- Arm of a gantry saddle: reaches through a slot in the machine's side and carries a leg and its drive.
- Datum: x outward from the web's inner face, y along travel from the saddle's middle, heights from the floor.
- Slot: 670 to 691 mm high, closed by hanging bristles from above. The side cap that covers it spans x 92 to 154, its lower edges at 691.
- Web (x 0 to 20, 240 long) and two ribs (x 20 to 87, 30 wide, y ±100) stand at 688. Drive plate: x = 157.
- Shock absorber blocks stand at x 106 to 146, y ±70 to ±90.
- Pinion guard, 61 wide, passes down through it from x = 115.5 outward; M4 at x 105, y -22 and 2.
- Oil block: M4 at x 54, y -40 and 0. Its 10 mm elbows hang 13 mm down at y 18 and 50; tubes run outward.
- Sensors at x 126, facing up at 670, need steel 3 mm above at y ±100 to ±120.
- Twist: 120 kg x 7.85 m/s² x 0.425 m = 400 N m, reversing.
- 160 yearly.

The slot is 21 mm high, and everything the leg does to the saddle passes through it. I fill it with 15 mm S235 plate, leaving 3 mm above and below. Twisting stiffness goes with the cube of thickness, so 12 mm plate would have only half.

The outer edge has a notch 62 wide and 42 mm deep for the pinion guard. Two 13 mm slots let the oil elbows hang in the plate's thickness and their tubes run out below the cover. These cuts leave 165 mm of edge to weld to the drive plate, but the end slopes thin 60 mm of that from 15 down to 2 mm, so only 105 mm is welded at full thickness. That weld is the weak point: I estimate it at its fatigue limit under full acceleration, so it must be tested.

Outside the ribs, the last 30 mm of each end slopes down by 13 mm, to lift the bristles instead of butting into them. The slope is on top only, so the sensors see a flat underside right out to each end.

The plate is laser-cut and its four M4 holes tapped. The slopes are milled before the saddle is welded: afterwards the cutter would take the top off the drive plate's weld at both ends.

The part in CadQuery (millimetres):

```python
"""Saddle tongue. x = 0 is the web's inner face, y = 0 the saddle's middle; z = 0 is the plate's top face, 688 above the floor."""

import cadquery as cq

BASE_W = 2100
SIDE_X = BASE_W / 2
Y_RAIL_X = 862
RAMP_X, RAMP_L, RAMP_H = 983, 30, 13  # both ends of a tongue are bevelled: they lift the bristles, and a cap that is leant on
SADDLE_L = 240
SADDLE_T = 15
WEB_X = Y_RAIL_X + 34
SIDE_PLATE_X = SIDE_X + 3
PINION_NOTCH = (42, 62)
GUARD_SCREWS = [(-52, -22), (-52, 2)]
METER_X = 950
METER_SCREWS = (-40, 0)
OIL_FEED_Y = 50
OIL_DRIP_Y = 18
OIL_SLOT = 13

reach, meter = SIDE_PLATE_X - WEB_X, METER_X - WEB_X

part = cq.Workplane("XY", origin=(0, 0, -SADDLE_T)).box(reach, SADDLE_L, SADDLE_T, centered=(False, True, False))

notch = (
    cq.Workplane("XY", origin=(reach, 0, -SADDLE_T))
    .rect(2 * PINION_NOTCH[0], PINION_NOTCH[1])
    .extrude(SADDLE_T)
    .edges("|Z")
    .fillet(4)
)
part = part.cut(notch)

# the oil tubes pass under the side cap in these
oil_slots = (
    cq.Workplane("XY", origin=(reach, 0, -SADDLE_T))
    .pushPoints([(0, OIL_FEED_Y), (0, OIL_DRIP_Y)])
    .slot2D(2 * (reach - meter) + OIL_SLOT, OIL_SLOT)
    .extrude(SADDLE_T)
)
part = part.cut(oil_slots)

screws = [(reach + x, y) for x, y in GUARD_SCREWS] + [(meter, y) for y in METER_SCREWS]
part = part.faces(">Z").workplane(origin=(0, 0, 0)).pushPoints(screws).hole(4)

for s in (-1, 1):
    ramp = (
        cq.Workplane("YZ", origin=(RAMP_X - WEB_X, 0, 0))
        .polyline([(s * (SADDLE_L / 2 - RAMP_L), 0), (s * SADDLE_L / 2, 0), (s * SADDLE_L / 2, -RAMP_H)])
        .close()
        .extrude(reach)
    )
    part = part.cut(ramp)

result = part
```
